- One of two parallel base rails that carry two insulator posts of an outdoor 35 kV fuse and bolt it to a pole frame.
- Datum: middle of the base. x runs lengthwise, y across, and the posts stand on the rail's top face.
- Frame bolts: M12 at x = ±380, y = 55, passing down through the rail.
- Post bolts: M10 at x = ±252 and ±344, y = 57, with nuts below. The posts' feet cover y = 35 to 71 and need a flat seat there.
- Load: conductors pull both posts outward with 500 N, 432 mm above the top face. This rail takes half.
- Each post may lean by 0.2° at most, and must not creep outward.
- Outdoors for decades. Fitters carry the unit by its rails.
- The whole product should stay light enough for two people to lift.
- 2,000 a year.

The pull bends the rail with 500 × 432 / 2 = 108 N m, and the lean limit governs rather than strength. I fold the section from 4 mm S235: top flange 45 mm, web 36 mm and a lower lip of 18 mm. Its second moment is about 58,000 mm⁴, so each post leans 0.0026 rad, or 0.15°. Without the lip it would lean about 0.25°. The lip ends at y = 62.

The top flange lies 32 mm above the frame. With nothing between them it would yield under a frame bolt at about 60 × 4² / 4 × 235 / 17 = 3,300 N, while a tightened M12 pulls well over 10 kN and would fold it down. So each frame bolt passes through a galvanised steel spacer tube, 24 mm outside, 13 mm bore and 32 mm long, between flange and frame; two go with each rail. The tube reaches y = 67, so the lip is cut away from x = ±355 to the rail's ends to make room. The cut takes the bend too, up to 10 mm above the frame, because the 10 mm of lip that would clear the tube is too short to fold in 4 mm sheet. The cuts add nothing to the lean, since the pull bends the rail only between the posts.

The slots and the lip's end cuts are laser cut in the flat and deburred before folding. The post slots are 27 × 11 mm, and their outer ends lie exactly at the bolt positions, so the pull holds the bolts against solid metal. The frame slots are 22 × 14 mm, to allow for a drilled frame. Bends have an inside radius of one thickness. The flanges' long edges are broken by 0.3 mm for the hands, and the rail is hot-dip galvanised.

CAD program (build123d, mm):

```python
"""Rail."""

from build123d import *

RAIL_L, RAIL_W, RAIL_H, RAIL_T, BASE_W = 800, 45, 36, 4, 160
RAIL_LIP = 18  # this lower flange keeps the posts' lean under 0.2 degrees when the conductors pull
RAIL_BREAK = 0.3  # on the flanges' long edges, by which the whole fuse unit is carried
LIP_CUT = (45, 10)  # length and height cut away at each end, bend and all, for the spacer tubes on the frame bolts
POST_X = 298
MOUNT_X, MOUNT_Y, MOUNT_SLOT, FOOT_SLOT = 380, 55, (22, 14), (27, 11)  # M12 to the pole frame, M10 to the feet
EAR_X = 46
EAR_Y = 57
FOOT_SLOTS = [i * (POST_X + j * EAR_X - (FOOT_SLOT[0] - FOOT_SLOT[1]) / 2) for i in (-1, 1) for j in (-1, 1)]


def band(points, thickness, radius, side=Side.LEFT):
    """Section of a bent strip that has one face on the points."""
    with BuildSketch() as section:
        with BuildLine():
            FilletPolyline(points, radius=radius)
            offset(amount=thickness, side=side)
        make_face()
    return section.sketch


raw = False

side = BASE_W / 2
with BuildPart() as rail:
    with BuildSketch(Plane.YZ):
        add(band([(side - RAIL_LIP, 0), (side, 0), (side, RAIL_H), (side - RAIL_W, RAIL_H)], RAIL_T, 2 * RAIL_T))
    extrude(amount=RAIL_L / 2, both=True)
    if not raw:
        chamfer(rail.faces().filter_by(Plane.XZ).sort_by(Axis.Y)[:2].edges().filter_by(Axis.X), RAIL_BREAK)
    with BuildSketch(Plane.XY.offset(RAIL_H)):
        with Locations((-MOUNT_X, MOUNT_Y), (MOUNT_X, MOUNT_Y)):
            SlotOverall(*MOUNT_SLOT)
        with Locations([(x, EAR_Y) for x in FOOT_SLOTS]):  # the slots' outer ends place the posts, so line pull can't shift them
            SlotOverall(*FOOT_SLOT)
    extrude(amount=-RAIL_T, mode=Mode.SUBTRACT)
    with Locations((-RAIL_L / 2, side, 0), (RAIL_L / 2, side, 0)):
        Box(2 * LIP_CUT[0], 2 * RAIL_W, 2 * LIP_CUT[1], mode=Mode.SUBTRACT)

result = rail.part
```
